Each driven wheel of a lobby robot has a fixed 16 mm axle with a flat 6 mm above its centre. The flat lies under a carrier block 32 mm wide along the axle, which has two M8 threads, 16 mm to either side of the axle's centre. Design the piece that holds the axle up against that block and keeps it from turning under the motor's 15 N m peak torque. The wheel's middle is 44 mm outboard of the block's middle and presses on the floor with about 100 N. The tyre begins 19 mm outboard of the block's middle, and a floor plate leaves an opening 58 mm long across the axle. Yearly need: 50.

The flat is 10.6 mm wide, so to resist 15 N m the clamp needs 15 / 0.0053 = 2.8 kN, easy for two M8 screws. What matters is that all their pull reaches the axle. The cap therefore stops 0.3 mm short of the carrier: it can't bottom out before the flat is tight.

It is a block milled from aluminium bar, 32 mm along the axle to match the carrier, 52 mm across and 19 mm high. A round-bottomed slot, 16 mm wide, cradles the axle and leaves 5.3 mm below it. The two 9 mm holes stand 32 mm apart, with 3.5 mm of metal between hole and slot. At 52 mm it passes the floor plate's opening with 3 mm to spare at each end, and it stays 3 mm clear of the tyre.

The 5.3 mm under the axle, not the screws, limits the tightening. It is a bridge between them, with a section modulus of 32 × 5.3² / 6 = 150 mm³. The axle's push on each half lies about 4 mm from the middle, which leaves the screw a lever of 12 mm. At 2.8 kN that makes 1.4 kN × 12 mm = 17 N m and 112 MPa; 6061-T6 yields at 240 MPa. The usual 25 N m on an M8 screw would pull some 16 kN and bend the cap for good. So tighten each screw to 4 N m, with threadlocker: about 2.5 kN each, 5 kN on the axle and 200 MPa in the cap. Write that torque on the assembly drawing.

CAD program (build123d, mm):

```python
"""Axle cap. Draws the axle's flat against the carrier; it stands 0.3 clear of it."""

from build123d import *

CLEAR = {2: 2.4, 2.5: 2.9, 3: 3.4, 4: 4.5, 5: 5.5, 6: 6.6, 8: 9}
AXLE_D = 16
AXLE_FLAT = 6
AXLE_CAP, AXLE_CAP_SPAN = (32, 52, 19), 32
ADD = Mode.ADD
CUT = Mode.SUBTRACT
LOW = (Align.CENTER, Align.CENTER, Align.MIN)
FAR = 400
ALL = (-FAR, FAR)


def spot(axis, point, level):
    """A point in space from its level along an axis and its two other coordinates, in the order x, y, z."""
    a, b = point
    return {"x": (level, a, b), "y": (a, level, b), "z": (a, b, level)}[axis]


def both(half, middle=0):
    return middle - half, middle + half


def unit(axis, sign=1):
    return spot(axis, (0, 0), sign)


def bosses(d, points, span, axis="z", mode=ADD):
    """Cylinders along an axis, between two levels."""
    with Locations(*[Plane(spot(axis, p, min(span)), z_dir=unit(axis)).location for p in points]):
        Cylinder(d / 2, abs(span[1] - span[0]), align=LOW, mode=mode)


def holes(d, points, span=ALL, axis="z"):
    bosses(d, points, span, axis, CUT)


def prism(sketch, span, axis="z", mode=ADD):
    """Extrudes a sketch, drawn in the two other coordinates, along an axis."""
    plane = {"x": Plane.YZ.offset(min(span)), "y": Plane.XZ.offset(-min(span)), "z": Plane.XY.offset(min(span))}[axis]
    extrude(plane * sketch, amount=abs(span[1] - span[0]), dir=unit(axis), mode=mode)


def rounded_box(w, d, r, x=0, y=0):
    with BuildSketch() as sketch:
        with Locations((x, y)):
            RectangleRounded(w, d, r)
    return sketch.sketch


def slot(length, width, x=0, y=0, angle=0):
    with BuildSketch() as sketch:
        with Locations((x, y)):
            SlotOverall(length, width, rotation=angle)
    return sketch.sketch


w, length, h = AXLE_CAP
with BuildPart() as cap:
    prism(rounded_box(length, h, 2, y=AXLE_FLAT - 0.3 - h / 2), both(w / 2), "x")
    prism(slot(2 * AXLE_D, AXLE_D, y=AXLE_D / 2, angle=90), ALL, "x", CUT)
    holes(CLEAR[8], [(0, y) for y in both(AXLE_CAP_SPAN / 2)])

result = cap.part
```
